Choose the part that turns 100 to 240 V mains into pulsed direct current for a supply drawing up to 6.2 A. It is cooled by a flat aluminium face that is itself live, with an M3 screw hole 20 mm above the circuit board; measured from that hole, there is 12 mm free to each side, and cooling fins pass overhead 26 mm above the board. Its leads go into 1.5 mm holes in the 1.6 mm board, in a row 3 mm in front of the cooling face. Order 30,000 a year.

Four separate diodes would each need insulating and screwing down, so I buy one moulded bridge in a GBU package, rated 800 V and 8 A. Mains at 264 V peaks at 373 V, less than half its rating. The average current is about 0.9 × 6.2 = 5.6 A through two diodes of 0.9 V each, which makes 10 W.

The epoxy body insulates it from the live sink and is held by one screw through a 3.3 mm hole. It is 22 mm wide, 3.7 mm thick and ends 25.5 mm above the board, so it fits under the fins.

Four leads at 5.08 mm pitch drop straight into the board with no forming. Their stiff upper part ends 4.2 mm above the board, leaving thinner lead below to give a little when the sink warms.

The part in CadQuery (millimetres):

```python
"""Bridge rectifier. An insulated power package, its back on x = 0. The leads leave its bottom and drop straight into the board, whose top is z = 0."""

import cadquery as cq

BOARD_T = 1.6
PITCH = 2.54
LEAD_END = -BOARD_T - 1.2
DEVICE_Z, BRIDGE_T = 20, 3.7  # screw height, and what lies under its head
LEAD_X, PACK_Z, SHOULDER = 3, DEVICE_Z - 12.6, 3.2  # the lead row, the body's lower edge, the leads' stiff part

# lead diameter, and where its leads meet the board
d, pins = 1.2, [(LEAD_X, PITCH * k) for k in (3, 1, -1, -3)]

body = (
    cq.Workplane("XY", origin=(0, 0, PACK_Z))
    .box(BRIDGE_T, 22, DEVICE_Z + 5.5 - PACK_Z, centered=(False, True, False))
    .faces(">X")
    .workplane(origin=(0, 0, DEVICE_Z))
    .hole(2 * 1.65)
)

shoulders = (
    cq.Workplane("XY", origin=(0, 0, PACK_Z))
    .pushPoints(pins)
    .rect(d + 0.1, d + 0.5)
    .extrude(-SHOULDER)
)

# Leads that rise through the board, and go on into the body.
leads = (
    cq.Workplane("XY", origin=(0, 0, LEAD_END))
    .pushPoints(pins)
    .circle(d / 2)
    .extrude(PACK_Z - LEAD_END)
)

result = body.union(shoulders).union(leads)
```
